We need 4,000 a year of the upright that joins a toy car's floor, rear axle and wing, one at each side, the same piece left and right.

Take the axle's centre as datum, y rearward and z up, in mm. The axle is a 4 mm rod turning at up to 770 rpm, with a 9 mm collar running beside the outer face. The floor is 2 mm thick with its underside at z 6. It butts on the inner face from y -32 to 31.5 and runs on outward beyond both ends. Two floor tabs, 12 long, reach 2 mm out at y -20.5 and 19.5. A 1 mm lead crosses the upright's plane just under the floor, at about y -42.

The wing is a 2 mm sheet, 62 long overall but 49.5 above the uprights, nose down by 15 degrees. The front edge of its underside is at y -14.5, z 39. It has a slot 15.25 x 2.25 mm, centred 37 mm back along it.

A hand puts 30 N on the wing, shared by two uprights, and the axle then pushes up with 16 N. The ground is at z -25. Dry indoor use.

Every interface lies in one plane, so a single laser-cut plate of 2 mm plywood does the job, and being flat it serves both sides. It slides sideways onto the floor: a slit open at each end takes the floor where it runs outward, and two 12.25 mm slots take the tabs. All are 2.25 mm high, for glue.

Below the floor a keel surrounds the axle's 4.3 mm hole and leaves 4.35 mm of wood under it. Its front end stops at y -40, clear of the lead. The hole is to be waxed and is the bearing itself; 16 N on 4 x 2 mm is 2 MPa standing still.

The upper edge follows the wing at 15 degrees and carries it along most of its chord, with one 15 mm tab through the wing's slot. Its corners are chamfered 0.4 mm. The edge runs on 10.5 mm behind the wing. Two windows lighten the fin and leave a slanting strut between them. The rear edge is drawn in with a 20 mm radius.

The model, in build123d:

```python
"""Rear side, drawn flat: x is the car's y and y its z, from the ground midway between the axles; the axle's centre lies at (52.5, 25)."""

from math import cos, radians, sin
from build123d import *

PLY = 2
PLAY = 0.25  # in every laser-cut slot and glued bore, for the beam's scatter and the sheet's thickness
CORNER = 1  # on the outer corners that a hand meets
TAB_LEAD = 0.4  # chamfer on the corners of every tab
WHEELBASE = 105
WHEEL_D = 50
AXLE_Y = WHEELBASE / 2
AXLE_Z = WHEEL_D / 2
FLOOR_TOP = 33
FLOOR_UNDER = FLOOR_TOP - PLY
REAR_BAY = (20.5, 84)
TAB = 12
REAR_TABS = (32, 72)
AXLE_PLAY = 0.3  # the axles run in waxed holes
KEEL_Z, KEEL_HALF = 18.5, 8  # the keel round each axle
REAR_ENDS, REAR_NOSE_Z = (8, 90), 35.5
REAR_WAIST, REAR_TOE = (86, 56), (12.5, 28)
REAR_WINDOWS = [[(18, 37, 1.5), (60, 37, 1.5), (43, 58, 1.5)], [(67, 39, 1.5), (82, 39, 1.5), (78, 66, 1.5), (50, 59, 1.5)]]
WING_AT, WING_TILT = (38, 64), 15  # (y, z) of the front edge's underside; nose down
WING_TAB, WING_TAB_AT = 15, 37
WING_SEAT, FIN_TIP = (3, 60), 3.5  # the side plate's top edge along the wing; depth of its tip
AXLE_D = 4


def outline(points):
    """A face through points (x, y), rounded where a point has a radius as its third value."""
    if sum(a[0] * b[1] - a[1] * b[0] for a, b in zip(points, points[1:] + points[:1])) < 0:
        points = points[::-1]  # anticlockwise, so that the face looks up
    with BuildSketch(mode=Mode.PRIVATE) as face:
        with BuildLine():
            Polyline(*[p[:2] for p in points], close=True)
        make_face()
        for x, y, radius in (p for p in points if len(p) == 3):
            fillet(face.vertices().sort_by_distance((x, y, 0))[0], radius)
    return face.sketch


def tab(length):
    """The corners (along, out) of a tab that goes through one sheet."""
    return [(-length / 2, 0), (-length / 2, PLY - TAB_LEAD), (TAB_LEAD - length / 2, PLY), (length / 2 - TAB_LEAD, PLY), (length / 2, PLY - TAB_LEAD), (length / 2, 0)]


def on_wing(along, above=0):
    """(y, z) of a place measured from the wing's front edge and underside."""
    tilt = radians(WING_TILT)
    return WING_AT[0] + along * cos(tilt) - above * sin(tilt), WING_AT[1] + along * sin(tilt) + above * cos(tilt)


def side_plate(profile, windows, bay, tabs, axle_y):
    """A side plate slides sideways on to the floor: a slit at each end, a slot for each tab, the axle's hole in the keel."""
    level = FLOOR_UNDER + (PLY + PLAY) / 2  # the floor lies on the slots' lower edges
    with BuildSketch(mode=Mode.PRIVATE) as side:
        add(outline(profile))
        add([outline(window) for window in windows], mode=Mode.SUBTRACT)
        for y, away in ((bay[0] + PLAY, Align.MAX), (bay[1] - PLAY, Align.MIN)):
            with Locations((y, level)):
                Rectangle(2 * TAB, PLY + PLAY, align=(away, Align.CENTER), mode=Mode.SUBTRACT)
        with Locations(*[(y, level) for y in tabs]):
            Rectangle(TAB + PLAY, PLY + PLAY, mode=Mode.SUBTRACT)
        with Locations((axle_y, AXLE_Z)):
            Circle((AXLE_D + AXLE_PLAY) / 2, mode=Mode.SUBTRACT)
    return side.sketch


nose, tail = REAR_ENDS
keel = [(nose, FLOOR_TOP), (REAR_TOE[0], FLOOR_TOP), REAR_TOE, (AXLE_Y - KEEL_HALF, KEEL_Z, 10), (AXLE_Y + KEEL_HALF, KEEL_Z, 10), (tail, REAR_TOE[1], CORNER)]
fin = [(tail, REAR_NOSE_Z), (*REAR_WAIST, 20), (*on_wing(WING_SEAT[1], -FIN_TIP), CORNER), (*on_wing(WING_SEAT[1]), CORNER)]
seat = [*[on_wing(WING_TAB_AT - along, out) for along, out in tab(WING_TAB)], on_wing(WING_SEAT[0]), (nose, REAR_NOSE_Z)]
with BuildPart() as side:
    with BuildSketch():
        add(side_plate(keel + fin + seat, REAR_WINDOWS, REAR_BAY, REAR_TABS, AXLE_Y))
    extrude(amount=PLY)

result = side.part
```
